A manipulator's hexagonal end frame has three short sides and three long ones. This piece forms a short side with its two corners and holds one end of a lengthwise beam.

Requirements, from the middle of the short side's outer edge:
- Corners 135 mm each side; the long sides leave at an inside angle of 120°.
- Beam end: 200 wide, 20 thick, its outer face 16.7 mm in, with that face's two long edges chamfered 3.5 mm. Its six M6 threads lie 25.7 in, at 17, 51 and 85 each side. It must be located as well as held.
- Long bars: 32 wide, 18 thick. Each covers the outer 14 mm of the joint, from 16 to 80 mm past the corner. It has a 6.6 mm hole at 38 and 5.02 mm dowel holes, 8 deep, at 27 and 68.
- Over the beam's width, nothing reaches more than 35.7 in, where slides begin.
- The frame is earthed through its screws, so threads and screw seats must be bare metal.
- Lifting puts 230 N on a frame.
- Make 12 a year.

The joints must keep the hexagon's angles, so the piece needs close location more than strength. It is milled from 18 mm 6061 plate, to match the bars, and anodised. Anodising insulates, so the two M6 threads and the seats of the six beam screws are masked from it.

At each corner the outer 14 mm is stepped away, leaving an 18 mm tongue under the bar. One M6 thread pulls the bar down, and two pressed 5 mm dowels, 41 mm apart, stop it turning on that screw. The step's inside radius is 6.5 mm, which a 12 mm cutter can follow. These slanted holes are drilled in a jig.

The beam's end enters a recess 2 mm deep and 200.08 mm wide, so the recess locates it sideways and outward, and the screws hold it there. Six counterbores sink the M6 heads below the outer face. The inner edge lies 34.7 mm in, 1 mm short of the slides. The outer corners are rounded to 25 mm.

The part in build123d (millimetres):

```python
"""Yoke. The origin is on the frame's axis, 389.7 mm in from the middle of the short side's outer edge; y points out to that edge, and z from the frame's outer face toward the beam."""

from dataclasses import dataclass
from math import cos, radians
from build123d import *

Z = Vector(0, 0, 1)
BOTH = (1, -1)
UNDER = (Align.CENTER, Align.CENTER, Align.MAX)
COS30 = cos(radians(30))
LEAD_IN = 0.4
SLIP = 0.04  # play on each located side of the beam's end, added to the recess
PRESS, DOWEL_PLAY = 0.015, 0.02  # a dowel is pressed into a bore so much under its size; a dowel's other hole is so much over
DOWEL_L = {2.5: 6, 3: 10, 5: 14}  # ISO 2338; every dowel lies in blind holes or out of sight
METRIC = {2: (0.4, 2.4, 4.4, 3.8, 1.5), 2.5: (0.45, 2.9, 5, 4.5, 2), 3: (0.5, 3.4, 6, 5.5, 2.5), 4: (0.7, 4.5, 8, 7, 3),
          5: (0.8, 5.5, 10, 8.5, 4), 6: (1, 6.6, 11, 10, 5), 8: (1.25, 9, 15, 13, 6)}


@dataclass
class Holes:
    """Like holes: their mouths, and the way out of the metal."""
    at: list
    out: Vector
    d: float
    depth: float
    kind: str = "drill"
    through: bool = True
    pitch: float = 0
    sink_d: float = 0
    sink: float = 0
    deeper: float = 0

    @property
    def core(self):
        return round(self.d - self.pitch + 0.001, 2 if self.d <= 3 else 1)

    @property
    def drilled(self):
        return self.depth if self.through else self.depth + (self.deeper or 3 * self.pitch)

    @property
    def mouths(self):
        return [Location(Plane(p, z_dir=self.out)) for p in self.at]

    @property
    def seats(self):
        return [mouth * Pos(0, 0, -self.sink) for mouth in self.mouths]

    @property
    def threads(self):
        return [{"male": False, "d": self.d, "pitch": self.pitch, "from": p, "to": Vector(p) - self.out * self.depth} for p in self.at]


def tapped(at, out, m, depth, through=False, pitch=0, deeper=0):
    return Holes(at, out, m, depth, "tap", through, pitch or METRIC[m][0], deeper=deeper)


def clearance(at, out, m, depth, sink=0):
    return Holes(at, out, METRIC[m][1], depth, sink_d=METRIC[m][2] if sink else 0, sink=sink)


def bored(at, out, d, depth, through=True):
    return Holes(at, out, d, depth, "fit", through)


def dowelled(at, out, d, tight=False, through=0):
    """Reamed holes, each for half of a dowel."""
    return bored(at, out, d - PRESS if tight else d + DOWEL_PLAY, through or DOWEL_L[d] / 2 + 1, bool(through))


SHORT_SIDE, LONG_SIDE = 270, 540
FRAME_T = 18
BAR_W = 32
CORNER_R = 25
R_SHORT = (SHORT_SIDE + 2 * LONG_SIDE) / (4 * COS30)
R_SEAT, R_YOKE = 354, 355  # from the frame's axis to the slides' seats, and to a yoke's inner edge
LAP_FROM, LAP_TO, LAP_SCREW, LAP_T = 16, 80, 38, 14  # the stepped lap of bar and yoke, measured from the corner
LAP_R, LAP_DOWELS = 6.5, (27, 68)  # two dowels keep each lap from turning on its screw
REBATE, REBATE_R = 2, 3.5  # the beam's end is let into the yoke
BEAM_W = 200
BEAM_T = 20
SEAT_DEPTH = 1
BEAM_SCREW_Y, BEAM_SCREW_DEPTH = (-85, -51, -17, 17, 51, 85), 10


def on_corner(along, inward, side=1):
    """A point of the yoke: so far along the long side from the corner, and so far in from its edge."""
    return side * (SHORT_SIDE / 2 + along / 2 - inward * COS30), R_SHORT - along * COS30 - inward / 2


YOKE_BEAM_HOLES = clearance([(y, R_SEAT + BEAM_SCREW_DEPTH, 0) for y in BEAM_SCREW_Y], -Z, 6, FRAME_T - REBATE, sink=6.5)
YOKE_LAP_HOLES = [tapped([(*on_corner(LAP_SCREW, LAP_T, s), FRAME_T / 2)], Vector(s * COS30, 0.5, 0), 6, BAR_W - LAP_T, True) for s in BOTH]
YOKE_DOWEL_HOLES = [dowelled([(*on_corner(along, LAP_T, s), FRAME_T / 2) for along in LAP_DOWELS], Vector(s * COS30, 0.5, 0), 5, True) for s in BOTH]


def cut_holes(*patterns):
    for holes in patterns:
        with Locations(*holes.mouths):
            Cylinder(holes.d / 2, holes.depth, align=UNDER, mode=Mode.SUBTRACT)
            if holes.kind == "tap" and not holes.through:
                Cylinder(holes.core / 2, holes.drilled, align=UNDER, mode=Mode.SUBTRACT)
            if holes.kind == "fit":
                Cone(holes.d / 2, holes.d / 2 + LEAD_IN, LEAD_IN, align=UNDER, mode=Mode.SUBTRACT)
            if holes.sink:
                Cylinder(holes.sink_d / 2, holes.sink, align=UNDER, mode=Mode.SUBTRACT)


def outline(corners, plane=Plane.XY):
    """A sketch through corners (x, y) or (x, y, radius)."""
    with BuildSketch(plane) as sketch:
        with BuildLine():
            Polyline(*[c[:2] for c in corners], close=True)
        make_face()
        for corner in corners:
            if len(corner) == 3:
                fillet(sketch.vertices().sort_by_distance((*corner[:2], 0))[0], corner[2])
    return sketch.sketch


def symmetric(half):
    return half + [(-c[0], *c[1:]) for c in reversed(half)]


inner = (R_SHORT - BAR_W / 2 - R_YOKE) / COS30
with BuildPart() as yoke:
    extrude(outline(symmetric([(*on_corner(0, 0), CORNER_R), on_corner(LAP_FROM, 0), (*on_corner(LAP_FROM, LAP_T), LAP_R),
                               (*on_corner(LAP_TO, LAP_T), LAP_R + 0.5), on_corner(LAP_TO, BAR_W), (*on_corner(inner, BAR_W), LAP_R)])), FRAME_T, Z)
    with BuildSketch(Plane.XY.offset(FRAME_T)):
        with Locations((0, R_SEAT - SEAT_DEPTH + SLIP)):
            RectangleRounded(BEAM_W + 2 * SLIP, 2 * BEAM_T, REBATE_R)
    extrude(amount=-REBATE, mode=Mode.SUBTRACT)
    cut_holes(YOKE_BEAM_HOLES, *YOKE_LAP_HOLES, *YOKE_DOWEL_HOLES)

result = yoke.part
```
